The electrics box of a crawler is closed by a screwed lid on a raised rim, and this part is the rim across one end, 120 a year. Take as datum the top edge of the box's end wall, at its inner face and on the centreline. The side walls' inner faces are at ±332 mm, and rims like this one run along them and meet it at right angles. The lid's underside is 13 mm above the datum, on a foam seal squeezed to 2 mm. Its M5 × 10 screws stand at ±95 and ±285 mm, 9 mm outward of the inner face, and must stay outside the sealed space. At the rear end the wall is 4 mm thick; at the front the part meets the edge of a 2 mm strip instead, 5 to 7 mm below the datum. Rain must run off outward.

The rim needs an upright leg to close the gap above the wall and a level flange for the seal, so I saw it from 20 × 20 × 3 angle in S235, which welds to the box.

The flange points outward. Water then runs off beyond the wall at the rear, and at the front onto the strip, which drains through the box's front wall. The screws lie outside the seal. Its top is 11 mm above the datum, where the 2 mm seal meets the lid. The leg reaches down to 9 mm below, which covers the strip's edge at the front too, so one piece serves both ends.

The ends are mitred at 45 degrees, 658 mm long at the heel, so the flanges form one level frame. Four M5 threads lie 12 mm from the heel, which leaves over 8 mm of flange inside them for the seal. They are tapped after welding, which would otherwise shift them.

CAD program (build123d, mm):

```python
"""End ledge, drawn upside down: z points down from the flange's top, 11 mm above the datum, and y outward from the heel, 3 mm inside the wall's inner face."""

from build123d import *

SHEET = 2
BOX_W = 668
BOX_IN_W = BOX_W - 2 * SHEET
LEDGE_W = 20
LEDGE_T = 3
HATCH_W = BOX_IN_W - 2 * LEDGE_T
LID_GAUGE = 12
LID_END_XS = [190 * (k - 1.5) for k in range(4)]


def mirrored(half):
    """An outline that is symmetric about its upright axis, from its right half."""
    return [*half, *((-x, *rest) for x, *rest in reversed(half))]


def outline(points, plane=Plane.XZ):
    """A sketch through corners (u, v), or (u, v, radius) where they are rounded."""
    corners = [p[:2] for p in points]
    if sum(a[0] * b[1] - a[1] * b[0] for a, b in zip(corners, corners[1:] + corners[:1])) < 0:
        corners.reverse()
    with BuildSketch(plane) as sketch:
        Polygon(*corners, align=None)
        for u, v, radius in (p for p in points if len(p) == 3):
            fillet(sketch.vertices().sort_by_distance((u, v, 0))[0], radius)
    return sketch.sketch


length = HATCH_W
screws = LID_END_XS

with BuildPart() as ledge:
    with BuildSketch(Plane.YZ):
        Rectangle(LEDGE_W, LEDGE_T, align=Align.MIN)
        Rectangle(LEDGE_T, LEDGE_W, align=Align.MIN)
    extrude(amount=length, both=True)
    extrude(outline(mirrored([(length / 2, 0), (length / 2 + LEDGE_W, LEDGE_W)]), Plane.XY), LEDGE_W, mode=Mode.INTERSECT)
    with Locations([(x, LID_GAUGE) for x in screws]):
        Hole(5 / 2)

result = ledge.part
```
